A hold-down pad, 1,200 wide, hangs under an upright post on our pallet truck. Design the foot that joins the two.

The datum is the front pair of holes in the pad's 15 mm plywood board; x runs rearward. The board has four holes for M8 × 20 screws, at x 0 and 195, y ±125. The screws come from below, and 10 of their length stands above the board. The post's two side plates are 12 thick with inner faces at y ±81, and run from x = 6 to 216. Between them is a 6 mm front plate at x = 6. A cross beam lies on the board, with its rear face at x = −23.

Worst case, the pad catches a stack by one side edge and 800 N acts 600 off centre. The pad is replaced now and then, from below only. Hands and cartons touch this area. One per truck, 100 trucks a year.

The off-centre push decides this part: 800 × 600 = 480 N m, which the screws take as 480 / 0.25 = 1.9 kN on one side. They sit 32 outside the post's side plates, so the foot's edge bends: 1,920 × 32 / (210 × 8² / 6) = 27 N/mm² at 8 thick.

That thickness also holds the threads. The pad is changed from below, where nobody can hold a nut on the foot's top, so the four holes are tapped M8 with a full 8 of thread.

The plate is 255 × 290. It spreads the post's load over the plywood and ends 20 ahead of the front screws, 3 short of the cross beam. Its corners have R15.

It is S355, laser-cut, tapped, and tumbled so that no sharp edge meets a hand or a carton. Then the post is welded on top and both are painted together, with the four threads plugged.

The model, in OpenSCAD:

```openscad
// Post foot. The brief's x = 0 lies at x = -1095 here; z runs up from the board's top.

$fn = 96;

eps = 0.01;

SIDES = [-1, 1];  // left, right

function grid(us, vs) = [for (u = us, v = vs) [u, v]];
function both(value) = [for (s = SIDES) s * value];

POST_FOOT_T = 8;
POST_SCREWS = grid([-1095, -900], both(125));

// A rectangle from (u0, v0) to (u1, v1) with its corners rounded by r.
module rect(u0, u1, v0, v1, r) {
    offset(r = r)
        offset(delta = -r)
            translate([u0, v0])
                square([u1 - u0, v1 - v0]);
}

module holes(d, centres, depth) {
    for (c = centres)
        translate([c[0], c[1], -eps])
            cylinder(d = d, h = depth + 2 * eps);
}

module post_foot() {
    difference() {
        linear_extrude(height = POST_FOOT_T)
            rect(POST_SCREWS[0][0] - 20, POST_SCREWS[len(POST_SCREWS) - 1][0] + 40, -145, 145, 15);
        holes(8, POST_SCREWS, POST_FOOT_T);
    }
}

post_foot();
```
